- Purpose: draws a pipe connector against the end of a plastic ball valve, and is tightened and undone by hand.
- Datum: the valve's centre, measured along the pipe.
- Valve thread: 97 x 2.5 mm, from 28 to 51 mm.
- Connector: flange 92.4 mm across with its back at 68 mm; behind it the tail is 76.6 mm, narrowing to 76 mm.
- Lock: a springy pawl on the valve reaches out to 27 mm, between 51 and 56.5 mm from the pipe's axis. It needs something to catch, in fine steps.
- Room: the valve's neck reaches out to 24.4 mm, and the actuator's adapter hangs 61 mm above the pipe's axis.
- Load: 3.1 kN of pressure thrust, plus pump vibration.
- Damp rooms, with splashes of dilute acid and alkali.
- One a valve: 5,000 a year.

Splashes and volume suit moulded PVC. The thread is then cut on a lathe, so the mould needs no unscrewing core.

Thread runs from 29 to 53 mm and engages the valve's over 22 mm, nearly nine turns. A lip 6 mm thick with a 78 mm bore catches the connector's flange. At 3.1 kN its shear is about 3,100 / (2π x 46 x 6) = 1.8 MPa.

For the pawl, 56 teeth stand on the face toward the valve, 3.5 mm high, with their tips at 25.5 mm. That clears the neck by 1.1 mm and overlaps the pawl by 1.5 mm. One tooth is 6.4 degrees, or 0.04 mm of advance, so the nut can be locked practically where the hand leaves it.

Sixteen ribs give grip. They run along the mould's pull, and each is cored from the toothed face to keep the walls even. The largest diameter is 119 mm, which passes under the adapter with 1.5 mm to spare.

CAD program (CadQuery, mm):

```python
"""Union nut."""

import cadquery as cq

UNION_D = 97
UNION_PITCH = 2.5
NUT_R, NUT_FACE, NUT_RIM, NUT_END, NUT_RIBS, NUT_TEETH = 59.5, 29, 35, 74, 16, 56
NUT_RELIEF, FLANGE_BACK = (53, 58), 68
SOCKET_R = 38


def turned(outline):
    """A solid of revolution from (radius, length) points."""
    return cq.Workplane("XZ").polyline(outline).close().revolve(360, (0, 0, 0), (0, 1, 0))


NUT_BORE_R = UNION_D / 2 - 0.54 * UNION_PITCH


def nut_moulding():
    rib = (
        cq.Workplane("YZ", origin=(50, 0, 0))
        .polyline([(-7, NUT_RIM), (7, NUT_RIM), (6.7, 56), (2, 71.5), (-2, 71.5), (-6.7, 56)])
        .close()
        .extrude(12)
        .intersect(turned([(0, NUT_RIM), (NUT_R - 0.4, NUT_RIM), (NUT_R - 1, 58), (NUT_R - 2, 67), (NUT_R - 4.5, 72), (0, 72)]))
    )
    nut = turned([(NUT_BORE_R + 0.25, NUT_FACE), (NUT_R - 0.1, NUT_FACE), (NUT_R, NUT_RIM), (55, NUT_RIM), (54.5, NUT_END), (SOCKET_R + 1, NUT_END),
                  (SOCKET_R + 0.8, FLANGE_BACK), (NUT_BORE_R - 0.15, FLANGE_BACK)])
    nut = nut.faces(">Z").edges(cq.selectors.RadiusNthSelector(-1)).fillet(4)
    for i in range(NUT_RIBS):
        nut = nut.union(rib.rotate((0, 0, 0), (0, 0, 1), i * 360 / NUT_RIBS))

    cores = (  # each rib is cored
        cq.Workplane("XY", origin=(0, 0, NUT_FACE))
        .polarArray(52.4, 0, 360, NUT_RIBS)
        .slot2D(9, 3.8, 90)
        .extrude(FLANGE_BACK - NUT_FACE - 2, taper=0.55)
    )
    teeth = (
        cq.Workplane("YX", origin=(0, 0, NUT_FACE))
        .polarArray(NUT_R - 2.6, 180 / NUT_TEETH, 360, NUT_TEETH)
        .rect(4.4, 3.6)
        .extrude(3.5, taper=10)
    )
    return nut.cut(cores).union(teeth)


result = nut_moulding().cut(
    turned([(0, NUT_FACE), (UNION_D / 2, NUT_FACE), (UNION_D / 2, NUT_RELIEF[0]), (UNION_D / 2 + 0.3, NUT_RELIEF[0]),
            (UNION_D / 2 + 0.3, NUT_RELIEF[1]), (0, NUT_RELIEF[1])])
)
```
